In this compressor a sheet-steel partition separates the machine room from the plenum that the cooling fan blows into. A round service hatch, 135 mm across, goes through it in front of the upper belt pulley. I need the cover for that hatch, 1,500 a year.

It lies flat on the plenum side. The partition has four M6 threads there, on a 126 mm square centred on the hatch, for pan-head screws with 12 mm heads.

With the cover on, a finger must not reach the belt, and warm air must not blow back into the machine room. It comes off with a tool whenever belt or shaft seal is changed. The air is warm and carries wood dust; there is no other load than the fan's slight pressure.

A flat plate is enough here: it has to close a round hole, carry almost no load and come off with four screws. I cut it by laser from 1 mm galvanised sheet, with no folds. The zinc is on the sheet already, so it needs no coating.

- **Outline:** 150 × 150 mm. At the middle of each side it overlaps the 135 mm hatch by 7.5 mm, and by more toward the corners, so the sheet closes the hatch all round.
- **Screws:** four 6.6 mm holes on the 126 mm square. They lie 12 mm from the edges, so a 12 mm head bears fully with 6 mm of sheet outside it. In the corners the holes also stay clear of the round hatch.
- **Corners:** 10 mm radius, so no pointed corner meets a hand that reaches into the plenum. The radius doesn't dull the cut edge, which on 1 mm sheet can still cut a finger, so the outline and the holes must be deburred on both faces after the laser.

CAD program (build123d, mm):

```python
"""Pulley cover."""

from build123d import *

X, Y, Z = Vector(1, 0, 0), Vector(0, 1, 0), Vector(0, 0, 1)
HERE, CUT = Location(), Mode.SUBTRACT


def at(point, way=Z, x=None):
    """A place whose z axis points along way."""
    return Plane(point, x_dir=x, z_dir=way).location


def lift(height):
    return Pos(0, 0, height)


def about(size):
    return -size / 2, size / 2


def pattern(seat, width, height):
    return [seat * Pos(u * width / 2, v * height / 2) for u in (-1, 1) for v in (-1, 1)]


def facing(way, x, spots):
    """Seats at (y, z) on a face across x."""
    return [at((x, y, z), way) for y, z in spots]


CLEAR = {3: 3.4, 4: 4.5, 5: 5.5, 6: 6.6, 8: 9, 10: 11}
LENGTH, HEIGHT = 630, 955
WIDTH = 600
END, SIDE = LENGTH / 2, WIDTH / 2
DECK = 240
ROOF_H = 25
BASE_T = 2
FRAME_T = 1.5
PANEL_T = 1
EAVE = HEIGHT - ROOF_H
WALL_H = EAVE - DECK
MID_Z = DECK + WALL_H / 2
FRAME_X, PARTITION_X = -283, 129  # faces toward the front
SIDE_SCREW_X, SIDE_SCREW_ZS = 145, (MID_Z - 330, MID_Z + 330)
BAFFLE_X = 105
FLOOR_Z = 30
OUTLET = at((233, BASE_T - SIDE, 195), -Y, X)  # on the inner face of the wall
OUTLET_SQUARE = 60
SHAFT_Y = -130
MOTOR_Z = 405
CENTRES = 277
AIREND_Z = MOTOR_Z + CENTRES
PULLEY_COVER = at((PARTITION_X + FRAME_T + PANEL_T, SHAFT_Y, AIREND_Z), X)
PULLEY_COVER_SIZE = 150
COOLER_Z = 909
CORE_END = 180
CORE_L = 440
STUB_RISE = 5
CHEEK_SCREWS = (120, 32)
COOLER = Pos(PARTITION_X + FRAME_T, CORE_END, COOLER_Z - STUB_RISE)
BOX_BACK, BOX_YS, BOX_ZS, BOX_LIP = -161, (-10, 280), (272, 816), 21
BOX_Y, BOX_Z = sum(BOX_YS) / 2, sum(BOX_ZS) / 2
BOX_W, BOX_H = BOX_YS[1] - BOX_YS[0], BOX_ZS[1] - BOX_ZS[0]
LID_STANDOFF_L = 20
BOX_LID = at((FRAME_X + FRAME_T - LID_STANDOFF_L - PANEL_T, BOX_Y, BOX_Z), -X, -Y)  # its outer face
STANDOFF_L, GEAR_PLATE_T, GEAR_PLATE_SIZE = 10, 2, (256, 460)
GEAR_PLATE = at((BOX_BACK - STANDOFF_L - GEAR_PLATE_T, BOX_Y, BOX_Z + 16), -X, -Y)  # its front face
CONSOLE_W = 304
CONTROL_Z = 881
SCREW_IN = 15  # from a fold to the screws in its flange
ROOF_SCREW_YS, FLOOR_SCREWS = (-190, 190), [(y, FLOOR_Z - SCREW_IN) for y in (-60, 60)]
CLINCHED = {  # M6 screws into clinch nuts, and the sheet between head and nut
    "side": ([at((SIDE_SCREW_X, -SIDE, z), -Y) for z in SIDE_SCREW_ZS], PANEL_T + FRAME_T),
    "rear side": ([at((SIDE_SCREW_X, SIDE, z), Y) for z in SIDE_SCREW_ZS], PANEL_T + FRAME_T),
    "frame foot": ([Pos(FRAME_X + SCREW_IN, y, DECK + FRAME_T) for y in (-260, -40, 240)], FRAME_T + BASE_T),
    "partition foot": ([Pos(PARTITION_X + SCREW_IN, y, DECK + FRAME_T) for y in (-260, 30, 260)], FRAME_T + BASE_T),
    "rear foot": (facing(X, END, [(y, DECK + 13) for y in ROOF_SCREW_YS]), PANEL_T + FRAME_T),
    "roof front": ([Pos(FRAME_X + SCREW_IN, y, HEIGHT) for y in ROOF_SCREW_YS], PANEL_T + FRAME_T),
    "roof middle": ([Pos(PARTITION_X + FRAME_T - SCREW_IN, y, HEIGHT) for y in ROOF_SCREW_YS], PANEL_T + FRAME_T),
    "floor front": (facing(-X, -END, FLOOR_SCREWS), FRAME_T + PANEL_T),
    "floor rear": (facing(X, BAFFLE_X, FLOOR_SCREWS), BASE_T + PANEL_T),
    "pulley cover": (pattern(PULLEY_COVER, PULLEY_COVER_SIZE - 24, PULLEY_COVER_SIZE - 24), PANEL_T + FRAME_T),
    "box": (pattern(at((FRAME_X, BOX_Y, BOX_Z), -X, Y), BOX_W - 60, BOX_H + BOX_LIP + 2), 2 * FRAME_T),
    "console": ([at((FRAME_X, s * (CONSOLE_W + BOX_LIP + 2) / 2, CONTROL_Z), -X) for s in (-1, 1)], 2 * FRAME_T),
}
PANEL_SCREWS = {
    **{group: seats for group, (seats, _) in CLINCHED.items()},
    "outlet": pattern(OUTLET * lift(BASE_T), OUTLET_SQUARE, OUTLET_SQUARE),
    "cooler": [COOLER * at((-FRAME_T, (k - 1.5) * CHEEK_SCREWS[0] - CORE_L / 2, CHEEK_SCREWS[1]), -X, Y) for k in range(4)],
    "gear plate": pattern(GEAR_PLATE, GEAR_PLATE_SIZE[0] - 30, GEAR_PLATE_SIZE[1] - 24),
    "box lid": pattern(BOX_LID, BOX_W - 60, BOX_H - 30),
    "roof rear": [Pos(END - SCREW_IN, y, HEIGHT) for y in ROOF_SCREW_YS],  # into standoffs on the rear panel
}


def oblong(plane, us, vs, radius=0):
    with BuildSketch(plane) as sketch:
        with Locations((sum(us) / 2, sum(vs) / 2)):
            if radius:
                RectangleRounded(us[1] - us[0], vs[1] - vs[0], radius)
            else:
                Rectangle(us[1] - us[0], vs[1] - vs[0])
    return sketch.sketch


def block(xs, ys, zs, radius=0, taper=0, mode=Mode.ADD):
    """A box from zs[0] to zs[1], with rounded upright edges."""
    extrude(oblong(Plane.XY.offset(zs[0]), xs, ys, radius), zs[1] - zs[0], taper=taper, mode=mode)


def holes(seats, d, depth=6, home=HERE):
    """A hole under each seat, in the piece that stands at home."""
    with Locations(*(home.inverse() * seat * lift(-depth) for seat in seats)):
        Cylinder(d / 2, depth, align=(Align.CENTER, Align.CENTER, Align.MIN), mode=CUT)


def screw_holes(home, *groups):
    holes([seat for group in groups for seat in PANEL_SCREWS[group]], CLEAR[6], home=home)


with BuildPart() as part:
    block(about(PULLEY_COVER_SIZE), about(PULLEY_COVER_SIZE), (-PANEL_T, 0), 10)
    screw_holes(PULLEY_COVER, "pulley cover")

result = part.part
```
